A lab robot's control panel must sit sunk in the side of its base, so that knobs standing 28 mm proud do not catch on benches. Design the piece that carries the panel.

Datum: centre of the window in the base wall, on the wall's outer face. The wall is 2 mm steel; the window is 276 mm wide and 204 mm high. The panel measures 260 × 180 × 2 mm, and its back lies 40 mm in. Four M4 screws on 244 × 164 mm enter from the front, and nobody can reach behind them.

Switch bodies pass through to the inside. Keep free 117 mm to the left, 71 mm to the right, 64 mm up and 74.5 mm down. Plugs and switches are pushed with up to 100 N. The lab wipes everything with solvents. We need 20 a year.

The panel needs a seat 40 mm behind the wall's face, with threads that work from one side. A pan does both: one 2 mm S235 blank, laser-cut, with four flanges bent up. At 20 a year that needs no press tool.

The flanges are 38 mm high, so their edges meet the back of the 2 mm wall. Inside, the pan measures 288 × 216 mm, which leaves 6 mm all round the window for the weld. The bends stop short of the corners, so they do not run into each other. Flanges that stopped there too would leave a gap of 5.7 mm at each corner, and solvent from wiping would run through it into the base, where the wiring is. So each flange runs on by 3.8 mm at both ends above its bend, to within 0.3 mm of its neighbour, and the corners are welded shut, with the 4 mm notches at their feet. The weld to the wall has no break either: solvent can stand 6 mm deep behind the window's lower edge before it runs out over it, 12 mm below the panel.

A 238 × 150 mm opening lets the switch bodies through, with 0.5 mm to spare at the lowest one. The border left round it backs the panel against a push. Two millimetres of steel holds fewer than three M4 threads, so the four holes are 5.4 mm, for clinch nuts. The tray is powder-coated together with the base.

The part in CadQuery (millimetres):

```python
"""Recess tray. z = 0 is the panel's seat, 40 mm behind the wall's outer face; open toward +z, where it is welded to the wall's back."""

import cadquery as cq

SKIN = 2
RECESS_W = 276
RECESS_H = 204
RECESS_DEPTH = 40
CLINCH = {3: (4.2, 6.3, 1.5), 4: (5.4, 7.9, 2)}
PANEL_W, PANEL_H, PANEL_SCREWS = 260, 180, (244, 164)


def channel(plane, half, high, t):
    """The section of a bent channel: inside half width, height of the legs above the web, thickness."""
    return (
        cq.Workplane(plane)
        .moveTo(-half - t, high)
        .lineTo(-half - t, t)
        .tangentArcPoint((-half + t, -t), relative=False)
        .lineTo(half - t, -t)
        .tangentArcPoint((half + t, t), relative=False)
        .lineTo(half + t, high)
        .lineTo(half, high)
        .lineTo(half, t)
        .tangentArcPoint((half - t, 0), relative=False)
        .lineTo(-half + t, 0)
        .tangentArcPoint((-half, t), relative=False)
        .lineTo(-half, high)
        .close()
    )


def pan(w, h, high, t):
    """A sheet with all four edges bent up and relieved corners, which are welded shut from the notch to the top."""
    sheet = channel("XZ", w, high, t).extrude(h - 2 * t, both=True)
    sheet = sheet.union(channel("YZ", h, high, t).extrude(w - 2 * t, both=True))
    # above the bends the flanges run on, and leave only the weld's gap
    above = cq.Workplane("XY").workplane(offset=t)
    sides = above.rarray(2 * w + t, 1, 2, 1).rect(t, 2 * (h - 0.2)).extrude(high - t)
    ends = above.rarray(1, 2 * h + t, 1, 2).rect(2 * (w - 0.2), t).extrude(high - t)
    return sheet.union(sides).union(ends)


w, h, deep = RECESS_W / 2 + 6, RECESS_H / 2 + 6, RECESS_DEPTH - SKIN
underside = cq.Workplane("XY").workplane(offset=-SKIN)
window = underside.rect(PANEL_W - 22, PANEL_H - 30).extrude(SKIN).edges("|Z").fillet(8)
screws = underside.rarray(*PANEL_SCREWS, 2, 2).circle(CLINCH[4][0] / 2).extrude(SKIN)

result = pan(w, h, deep, SKIN).cut(window).cut(screws)
```
